This stub axle carries the free-running end wheel of a rubber track, overhung from two plates. Datum is the outer plate's outboard face.

Inboard: the plates have 20 mm holes, are 5 mm thick, and are kept 50.08 mm apart by a spacer. The axle must clamp them together and be tightened with ordinary spanners. There is 36 mm free beyond the inner plate before a battery.

Outboard: two sealed 6004 bearings with their sleeve form a pack of 20 mm bore, 42 mm long, starting at 32.5 mm. The inner rings stand still and must slide off for service.

The track's middle is 89 mm outboard. It pulls with 800 N in normal use. Landing off a kerb, the wheel may briefly take 1,870 N there. Splashed with mud and water. Twenty a year.

The kerb landing sizes it. At the outer plate's middle, 1,870 N × 91.5 mm gives 171 N m; in a 19.95 mm shank that is 219 MPa. C45 bar yields well above this, while 6061 would have only a quarter in hand. It is turned, then blackened and oiled.

A 26 mm collar, 32.5 mm long, bears on the outer plate and sets the bearings' place. Two flats, 22 mm across, hold it against turning while the nut is tightened. The collar's last 2 mm, where it meets the bearing, are turned down to 24 mm: a sealed 6004 allows a shoulder of about 24.6 mm at most, so 26 mm would overlap the turning seal by 0.7 mm all round and could rub it until mud gets in.

The journal is 19.99 mm, a sliding fit for standing inner rings, with a circlip groove just beyond the 42 mm pack.

The shank is 58.5 mm long, ending about 1.5 mm short of the inner plate's far face. The M16 nut's washer therefore presses on the plate and not on the shank's shoulder. The thread and its relief take 26 mm, which stays clear of the battery.

The part in CadQuery (millimetres):

```python
"""Idler axle. The collar bears on the outer plate (cheek) at z = 0; z points outboard.

TRACK_Y, DISC_Y, BEARING_Y and FRAME_HALF are measured from the vehicle's middle.
"""

import cadquery as cq

TRACK_Y = 254
DISC_T = 25
DISC_Y = TRACK_Y - DISC_T / 2  # inner face of the wheel's disc
IDLER_HUB_L = 48
HUB_LIP = 4
BEARING_W = 12
BEARING_GAP = 18
JOURNAL_D = 19.99
BEARING_Y = DISC_Y - IDLER_HUB_L + HUB_LIP
BEARING_SPAN = 2 * BEARING_W + BEARING_GAP
AXLE_GROOVE = (19, 1.3)  # DIN 471 for 20
LEAD_IN = 0.5
TUBE = 50
FRAME_HALF = 160
CHEEK_T = 5
COLLAR_D = 26
COLLAR_NECK = (24, 2)  # diameter, length; keeps the collar off the bearing's turning seal
COLLAR_FLATS = 22
AXLE_THREAD_L = 26
AXLE_SHANK_D, AXLE_SHANK_L, AXLE_END, AXLE_RELIEF = 19.95, TUBE + 2 * CHEEK_T - 1.5, 4, (13, 3)
COLLAR_L = BEARING_Y - FRAME_HALF - CHEEK_T
FLATS_AT, FLATS_L = 13, 14

axle = (
    cq.Workplane("XY")
    .circle(COLLAR_D / 2)
    .extrude(COLLAR_L - COLLAR_NECK[1])
    .faces(">Z").workplane()
    .circle(COLLAR_NECK[0] / 2)
    .extrude(COLLAR_NECK[1])
    .faces(">Z").workplane()
    .circle(JOURNAL_D / 2)
    .extrude(BEARING_SPAN + AXLE_END)
    .faces(">Z").edges().chamfer(LEAD_IN)
    .faces("<Z").workplane()
    .circle(AXLE_SHANK_D / 2)
    .extrude(AXLE_SHANK_L)
    .faces("<Z").edges().chamfer(LEAD_IN)
    .faces("<Z").workplane()
    .circle(AXLE_RELIEF[0] / 2)
    .extrude(AXLE_RELIEF[1])
    .faces("<Z").workplane()
    .circle(8)
    .extrude(AXLE_THREAD_L - AXLE_RELIEF[1])  # M16
    .faces("<Z").edges().chamfer(1.5)
)

groove = (
    cq.Workplane("XY", origin=(0, 0, COLLAR_L + BEARING_SPAN))
    .circle(COLLAR_D / 2)
    .circle(AXLE_GROOVE[0] / 2)
    .extrude(AXLE_GROOVE[1])
)
flats = (
    cq.Workplane("XY", origin=(0, 0, FLATS_AT))
    .pushPoints([(s * (COLLAR_FLATS + COLLAR_D) / 2, 0) for s in (-1, 1)])
    .box(COLLAR_D, COLLAR_D, FLATS_L)  # spanner flats
)

result = axle.cut(groove).cut(flats)
```
